Where panels enter a sanding machine, a guard hangs over the gap and keeps hands from the first pressure roller. Datum: the machine's middle (x), the front of its two columns (y, inward) and the floor (z).

- The columns stand 810 mm apart. The cabinet's underside above them is at z = 1,205 mm.
- Fixing points: two M8 threads at x = ±386, z = 1,166 mm, in tabs whose front faces are at y = 11.5 mm.
- Panels pass below with their tops at about z = 1,000 mm, and rough ones up to 4 mm higher. Thicker work lifts the roller against a switch, which stops the machine.
- The roller is 60 mm in diameter, with its axis at y = 172, z = 1,030 mm.
- The height of the lower edge must be adjustable.
- It takes knocks from hands and boards, but no steady load, and must catch the eye as a warning.
- 150 a year.

A single folded sheet closes the space between columns and cabinet: 1.52 mm DC01, laser-cut, bent once and powder-coated red.

- **Size.** It is 796 mm wide, which leaves 7 mm to each column, and its top is 3 mm below the cabinet. The lower edge hangs at z = 1,008 mm, so rough boards still pass under it.
- **Hands.** The guard leaves 8 mm above a panel, or 11 mm when raised. ISO 13857 asks for 100 mm behind a slot of 11 mm, and the roller is 102 mm away. With its edge at z = 1,036 mm the guard would leave 36 mm, or 28 mm at its lowest setting. A flat hand passes through either, and the standard asks for 850 mm behind such a slot. The roughest boards still clear the edge by 4 mm. The guard may be lowered by 3 mm at most, or it catches them. Beside a panel, where even the widest (630 mm) leaves 90 mm open on each side, or with none on the table, a hand can still get under, so the operating instructions must forbid reaching in while the feed runs.
- **Bend.** The lowest 76 mm slopes inward by 30 mm. This brings the edge to about 100 mm from the roller instead of 130 mm, which is a drawback: a hand under the edge has less far to reach. The bend also stiffens a long sheet that is held only near its ends. A board that is far too high meets a slope, not a raw edge. One that is more than 8 mm too high is held there, short of the roller and its switch, so the feed runs on beneath it and the operator must stop it before drawing the board back.
- **Slots.** The two M8 screws pass through upright slots of 9 × 24 mm. The guard can be lowered by 8 mm, or raised until it meets the cabinet, and it comes off with two screws.

The model, in CadQuery:

```python
"""Infeed guard."""

import math
import cadquery as cq

SHEET = 1.52
SIDES = (-1, 1)
GUARD_HALF, GUARD_Y, GUARD_SCREW = 398, 10, (386, 1166)
GUARD_LINE = [(GUARD_Y, 1202), (GUARD_Y, 1084), (40, 1008)]  # the edge hangs 8 above the panels

top, bend, foot = GUARD_LINE
angle = math.atan2(foot[0] - bend[0], bend[1] - foot[1])
inner_bend = (bend[0] + SHEET, bend[1] + SHEET * math.tan(angle / 2))
inner_foot = (foot[0] + SHEET * math.cos(angle), foot[1] + SHEET * math.sin(angle))

# Sheet bent along a line of corners; the inner radius is one thickness.
guard = (
    cq.Workplane("YZ")
    .polyline([top, bend, foot, inner_foot, inner_bend, (top[0] + SHEET, top[1])])
    .close()
    .extrude(GUARD_HALF, both=True)
    .edges(cq.selectors.NearestToPointSelector((0, *bend)))
    .fillet(2 * SHEET)
    .edges(cq.selectors.NearestToPointSelector((0, *inner_bend)))
    .fillet(SHEET)
)

slots = (
    cq.Workplane("XZ", origin=(0, GUARD_Y, 0))
    .pushPoints([(s * GUARD_SCREW[0], GUARD_SCREW[1]) for s in SIDES])
    .slot2D(24, 9, 90)
    .extrude(5, both=True)
)

result = guard.cut(slots)
```
